- 4,000 a year, for the left and right shins of a small walking robot.
- It joins the knee and ankle servos on the outer side, across their bottom covers, which lie in one plane.
- Datum: knee axis; y to the back, z up.
- Knee servo: y -30.5 to 10.5, z ±10.5. Its 6 mm pivot stands at 0, 0; case screws at y 7 and -27, z ±7.5.
- Ankle servo: y -30.5 to -9.5, z -65 to -24. Pivot at y -20, z -54.5; case screws at y -27.5 and -12.5, z -61.5 and -27.5.
- A frame from the inner side ends flush with the covers, with M2 threads at y -26.2, z -13.25 and -21.25.
- Fork arms sweep past 3 mm outside the covers; their hubs, 9.6 mm across, turn round the pivots 1.3 mm outside them. The case screws are 1.7 mm tapping screws, with heads 1.4 mm high.
- Load: 0.98 N m at a stalled knee.

Everything to be joined lies in one plane, so the part can stay flat. A flat plate also turns over, and one piece then serves both legs.

The forks set the thickness. With 1 mm sheet, 0.3 mm is left under their hubs, and 0.6 mm between arms and screw heads; 1.5 mm sheet would touch the hubs. The material is 5052 aluminium.

The outline follows the two servo cases and makes an angle: 41 mm across the knee, and 21 mm wide down to the ankle. The weakest free section is between the servos, at either frame screw. If the plate took the whole stall torque there, the stress would be 0.98 N m / 60 mm³ = 16 MPa, which is low for this alloy.

Both pivots pass through 7 mm holes and do not rub. The eight case holes are 1.9 mm and the two frame holes 2.2 mm. None of them is threaded, so no collar has to be formed, and a laser cuts the whole part without tooling.

CAD program (FreeCAD, mm):

```python
"""Shin plate. Joins the knee and ankle servos on the outer side of the shin."""

import FreeCAD as App
import Part
from FreeCAD import Vector

T = 1.0  # thickness of the sheet
M2_CLEAR = 2.2
SERVO_L = 41.0
SERVO_W = 21.0
HALF = SERVO_W / 2
FAR = SERVO_L - HALF
MID = (FAR - HALF) / 2
CASE_PITCH_X, CASE_PITCH_Y, CASE_CLEAR = 34.0, 15.0, 1.9
CASE_HOLES = [(MID + i * CASE_PITCH_X / 2, j * CASE_PITCH_Y / 2) for i in (-1, 1) for j in (-1, 1)]
PIVOT_CLEAR = 7.0
SHIN_GAP = 13.5
SHIN = HALF + SHIN_GAP + FAR
SHIN_OFFSET = FAR - HALF
SHIN_WEB_Z = -HALF - SHIN_GAP / 2
SHIN_SCREWS = [(-26.2, SHIN_WEB_Z + k * 4.0) for k in (-1, 1)]


def outline(*corners):
    """A sheet through the corners (y, z, radius), centred on the YZ plane."""
    points = [Vector(-T / 2, y, z) for y, z, radius in corners]
    sheet = Part.Face(Part.makePolygon(points + points[:1])).extrude(Vector(T, 0, 0))
    for y, z, radius in corners:
        corner = Vector(0, y, z)
        edges = [e for e in sheet.Edges if e.CenterOfMass.distanceToPoint(corner) < 1e-4]
        sheet = sheet.makeFillet(radius, edges)
    return sheet


def holes(points, d):
    """Cylinders that cut round holes through the sheet."""
    return [Part.makeCylinder(d / 2, T + 2, Vector(-T / 2 - 1, y, z), Vector(1, 0, 0)) for y, z in points]


def shin_case_holes():
    return [*[(-x, y) for x, y in CASE_HOLES], *[(y - SHIN_OFFSET, x - SHIN) for x, y in CASE_HOLES]]


plate = outline((-FAR, HALF, 1), (-FAR, -SHIN - HALF, 1), (SERVO_W - FAR, -SHIN - HALF, 1), (SERVO_W - FAR, -HALF, 2), (HALF, -HALF, 1),
                (HALF, HALF, 1))
plate = plate.cut(holes(shin_case_holes(), CASE_CLEAR)
                  + holes([(0, 0), (-SHIN_OFFSET, -SHIN)], PIVOT_CLEAR)
                  + holes(SHIN_SCREWS, M2_CLEAR))

result = plate
Part.show(result)
```
